- Lifts a low-gain aerial above the solar panel on a rocket's roof.
- Datum: the roof's top face and the stalk's axis.
- The roof is 6 mm thick with a 6.6 mm hole; an M6 x 16 screw comes up through it.
- The solar panel's edge is 30 mm from the axis, and its face 39 mm above the roof.
- On top sits an aerial coupler, 42 mm high, with an M8 stud 12 mm long; its base must be at least 90 mm above the panel's face. An aerial of up to 143 mm stands on it.
- A passing sleeve may push the aerial's tip with 50 N.
- Indoors. Two a year.

The stalk is one turned bar of 6061-T6; a welded tube with two end plugs would take more work for two pieces a year.

At 142 mm it puts the coupler 103 mm above the panel's face. The push decides the diameter. The aerial's tip is then 327 mm above the roof, and 50 N there tips the stalk with 16 N m. One central screw holds it down, working against the foot's edge. With 32 mm across, less the chamfer, the screw sees 16/0.015 = 1.1 kN, about 55 MPa in an M6. The stalk still clears the panel's edge by 14 mm.

An M6 thread 12 mm deep in the foot takes 10 mm of screw, and an M8 thread 14 mm deep on top takes the coupler's whole stud. Both ends have 1 mm chamfers.

CAD program (build123d, mm):

```python
"""Stalk."""

import math
from build123d import *

PITCH = {2: 0.4, 3: 0.5, 4: 0.7, 5: 0.8, 6: 1, 8: 1.25, 10: 1.5, 12: 1.75}
LEAD_IN = 0.5
CUTTER_BLEND = 10
STALK_D = 32
STALK_L = 142
UP, DOWN = (0, 0, 1), (0, 0, -1)


def trace_lines(points):
    """Lines through the points; a third number is the radius of the arc that leads to its point, positive to the left."""
    for a, b in zip(points, points[1:]):
        if math.dist(a[:2], b[:2]) < 1e-6:
            continue
        if len(b) == 3:
            RadiusArc(a[:2], b[:2], -b[2])
        else:
            Line(a[:2], b)


def outline(points, plane=Plane.XY, lead_in=0, blended=()):
    """A closed outline; lead_in chamfers its square outside corners, and the blended corners have room for the cutter."""
    with BuildSketch(plane) as sketch:
        with BuildLine():
            trace_lines([*points, points[0]])
        make_face()
        if blended:
            fillet(sketch.vertices().filter_by(lambda v: any(math.dist((v.X, v.Y), point) < 1e-6 for point in blended)), CUTTER_BLEND)
        if lead_in:
            face, corners = sketch.sketch_local.face(), []
            for vertex in sketch.vertices():
                around = [face.is_inside(Vector(vertex) + Vector(dx, dy)) for dx in (-0.05, 0.05) for dy in (-0.05, 0.05)]
                edges = [e for e in sketch.edges() if e.distance_to(vertex) < 1e-6]
                square = all(e.geom_type == GeomType.LINE and e.length > 2.5 * lead_in for e in edges) and abs(edges[0].tangent_at().dot(edges[1].tangent_at())) < 1e-6
                if sum(around) == 1 and square and vertex.X > 0:
                    corners.append(vertex)
            if corners:
                chamfer(corners, lead_in)
    return sketch.sketch


def turned(points, lead_in=LEAD_IN):
    """Revolves the half section (radius, z) about Z."""
    revolve(outline(points, Plane.XZ, lead_in), Axis.Z)


def at(origin, z=UP, x=None):
    return Plane(origin, x_dir=x, z_dir=z).location


def holes(places, diameter, depth=None):
    """Holes down from each place; through all without a depth."""
    with Locations(*places):
        Hole(diameter / 2, depth)


def tapped(places, size, depth):
    """Blind tapped holes down from each place, with the tap drill's run-out."""
    holes(places, size, depth)
    holes(places, round(size - PITCH[size], 2), depth + 2 * PITCH[size])


with BuildPart() as stalk:
    turned([(0, 0), (STALK_D / 2, 0), (STALK_D / 2, STALK_L), (0, STALK_L)], 1)
    tapped([at((0, 0, 0), DOWN)], 6, 12)
    tapped([(0, 0, STALK_L)], 8, 14)

result = stalk.part
```
